- Turns a robot's wrist-roll reducer from a belt pulley at the rear of the forearm. Two more shafts run inside it; the larger is 25 mm in diameter.
- Datum: rear end, x 0.
- Pulley: hub from x 0 to 17, bore 35 mm, keyed, and pressed on, which holds it endwise; its nose bears on the bearing's inner ring.
- Bearing: 6007, bore 35 mm, from x 17 to 31. It locates the shaft both ways.
- Reducer input: splined socket from about x 621 to 647. The wrist slides on from the front, and the reducer guides this end.
- Torque 16 N m at peak, reversing; 3,470 rpm.
- Dry room, up to 55 °C.
- 1,000 a year.

A second shaft runs inside, so this one is a tube: 35 mm outside for the bearing and 27 mm inside, which leaves 1 mm all round the inner shaft. Ground 42CrMo4 tube needs only its ends turned, a key seat milled and the spline hobbed.

Torque is not critical. The weakest ring is the spline's run-out groove at 30.4 mm: 16,000 / 2,080 = 8 MPa. Whirl is far off too: over 608 mm between supports it comes at about 14,500 rpm.

The wall is only 4 mm, and a normal key for 35 mm needs a seat 5 mm deep. I use the low 6 × 4 key, which takes 2.5 mm.

The spline has module 1 and 33 teeth, so its tips are exactly 35 mm and the end needs no step. A circlip groove at x 31 holds the bearing against the pulley's nose.

The part in CadQuery (millimetres):

```python
"""Outer shaft. Its axis is z here: z 0 is the rear end, and z runs forward as the brief's x does."""

import math
import cadquery as cq

LEAD_IN = 0.8
KEYS = {14: (5, 5, 3), 15: (5, 5, 3), 19: (6, 6, 3.5), 25: (6, 4, 2.5), 32: (10, 8, 5), 35: (6, 4, 2.5)}  # DIN 6885: width, height, seat depth; the hollow shafts take its low form
KEY_LENGTHS = {14: 14, 15: 18, 25: 14, 35: 14}
CLIP_GROOVE, CLIP_T = 33, 1.5
SHAFT_BEARING_X = -121


def polar(r, angle, centre=(0, 0)):
    return (centre[0] + r * math.cos(math.radians(angle)), centre[1] + r * math.sin(math.radians(angle)))


MODULE, TEETH, SPLINE_LENGTH, RELIEF = 1, 33, 23, 12  # involute, 20 degrees
D, BORE, START, LENGTH = 35, 27, -138, 644
KEY_POSITIONS = (9,)
CLIP_X = SHAFT_BEARING_X + 14
SPLINE_PLAY = 0.04


def involute(base, r):
    angle = math.acos(min(1, base / r))
    return math.tan(angle) - angle


def spline_gaps(start):
    """The gaps of a shaft; a tooth of the shaft points along x."""
    r = MODULE * TEETH / 2
    base, half = r * math.cos(math.radians(20)), (math.pi * MODULE / 2 - SPLINE_PLAY) / (2 * r)
    flank = [(r + h * MODULE, math.degrees(half + involute(base, r) - involute(base, r + h * MODULE))) for h in (-1.25, 0, 1.25)]
    left = [polar(*point) for point in flank]
    right = [polar(radius, 360 / TEETH - angle) for radius, angle in flank]
    gap = (
        cq.Workplane("XY", origin=(0, 0, start))
        .moveTo(*left[0])
        .threePointArc(left[1], left[2])
        .lineTo(*right[2])
        .threePointArc(right[1], right[0])
        .close()
        .extrude(SPLINE_LENGTH)
    )
    gaps = [gap.rotate((0, 0, 0), (0, 0, 1), k * 360 / TEETH).val() for k in range(TEETH)]
    return cq.Workplane(obj=cq.Compound.makeCompound(gaps))


r, bore = D / 2, BORE / 2
spline_start = LENGTH - SPLINE_LENGTH
neck = spline_start - RELIEF
relief = (MODULE * (TEETH - 2.5) - 0.1) / 2  # the groove that the hob runs out into
clip_start = CLIP_X - START
clip_end = clip_start + CLIP_T + 0.1

# The turned contour, with its grooves and chamfered ends
part = (
    cq.Workplane("XZ")
    .polyline([
        (r - LEAD_IN, 0),
        (r, LEAD_IN),
        (r, clip_start),
        (CLIP_GROOVE / 2, clip_start),
        (CLIP_GROOVE / 2, clip_end),
        (r, clip_end),
        (r, neck),
        (relief, neck),
        (relief, spline_start),
        (r, spline_start),
        (r, LENGTH - LEAD_IN),
        (r - LEAD_IN, LENGTH),
        (bore + LEAD_IN, LENGTH),
        (bore, LENGTH - LEAD_IN),
        (bore, LEAD_IN),
        (bore + LEAD_IN, 0),
    ])
    .close()
    .revolve(360, (0, 0, 0), (0, 1, 0))
)

# Key seats
width, _, depth = KEYS[D]
key_seats = (
    cq.Workplane("YZ", origin=(r - depth, 0, 0))
    .pushPoints([(0, z) for z in KEY_POSITIONS])
    .slot2D(KEY_LENGTHS[D], width, 90)
    .extrude(depth + 1)
)

result = part.cut(key_seats).cut(spline_gaps(spline_start))
```
